At each end of a robot vacuum's brush a hub spins at 1,200 rpm on two 688 bearings (8 × 16 × 5), and a fixed stub must carry them from the end wall, 8,000 a year, in dust and damp. Measured from the wall, the bearings sit at 1 to 6 mm and 32 to 37 mm; an M5 screw through the wall holds the stub, and another M5 screw keeps the hub from sliding off. On the driven side a belt pulls with up to 80 N, 6.5 mm from the wall, and the bearings must not be squeezed endwise when the screws are tightened.

A stub fixed at one end suits this load, because the belt pulls close to the wall: 80 × 6.5 = 520 N mm. The 8 mm seat with an M5 thread in it has 43 mm³ left, so the stress is 12 MPa.

The load always points the same way on the standing inner rings, so they can be a slip fit. The seat is 7.98 mm, and the hub goes on by hand.

A shoulder, 10 mm across and 1 thick, stands against the wall. It touches only the inner ring and holds the spinning hub clear. The stub is 37.3 mm long, 0.3 more than the bearings reach, so the end screw clamps on the stub and leaves the rings that much float.

It is turned from 10 mm bright bar, whose own surface serves as the shoulder, and tapped M5, 12 deep, at each end. Stainless 303 cuts freely and won't rust under the rings.

The model, in CadQuery:

```python
"""Roller axle. A stub on which both inner rings are a slip fit, with end float under the screw's head.

z points toward the wall, whose face lies at z = 15; z = 0 is the face of the hub's flange that the brush meets.
"""

from math import radians, tan
import cadquery as cq

AXLE_THREAD = (5, 0.8, 12)
ROLLER_HUB_L = 22
HUB_FLANGE = 3
PULLEY_W = 11
HUB_END = HUB_FLANGE + PULLEY_W
ROLLER_BEARING, AXLE_D, AXLE_FOOT, AXLE_FLOAT = (8, 16, 5), 10, 1, 0.3  # 688-2RS


def spin(points, z=0, way=1):
    """Revolves (radius, height) points about the z axis; heights count from z, up (way = 1) or down (way = -1)."""
    plane = cq.Plane(origin=(0, 0, z), xDir=(1, 0, 0), normal=(0, -way, 0))
    return cq.Workplane(plane).polyline(points).close().revolve(360, (0, 0, 0), (0, 1, 0))


def tapped(z, way, d, pitch, depth):
    """A blind tapped hole that goes in from z, up (way = 1) or down (way = -1)."""
    core, drilled = (d - pitch) / 2, depth + 3 * pitch
    return spin([(0, 0), (d / 2, 0), (d / 2, depth), (core, depth), (core, drilled), (0, drilled + core * tan(radians(31)))], z, way)


seat, tip, foot = ROLLER_BEARING[0] / 2 - 0.01, -ROLLER_HUB_L - AXLE_FLOAT, HUB_END + AXLE_FOOT
result = (
    spin([(0, tip), (seat - 0.3, tip), (seat, tip + 0.3), (seat, HUB_END), (AXLE_D / 2, HUB_END), (AXLE_D / 2, foot), (0, foot)])
    .cut(tapped(tip, 1, *AXLE_THREAD))
    .cut(tapped(foot, -1, *AXLE_THREAD))
)
```
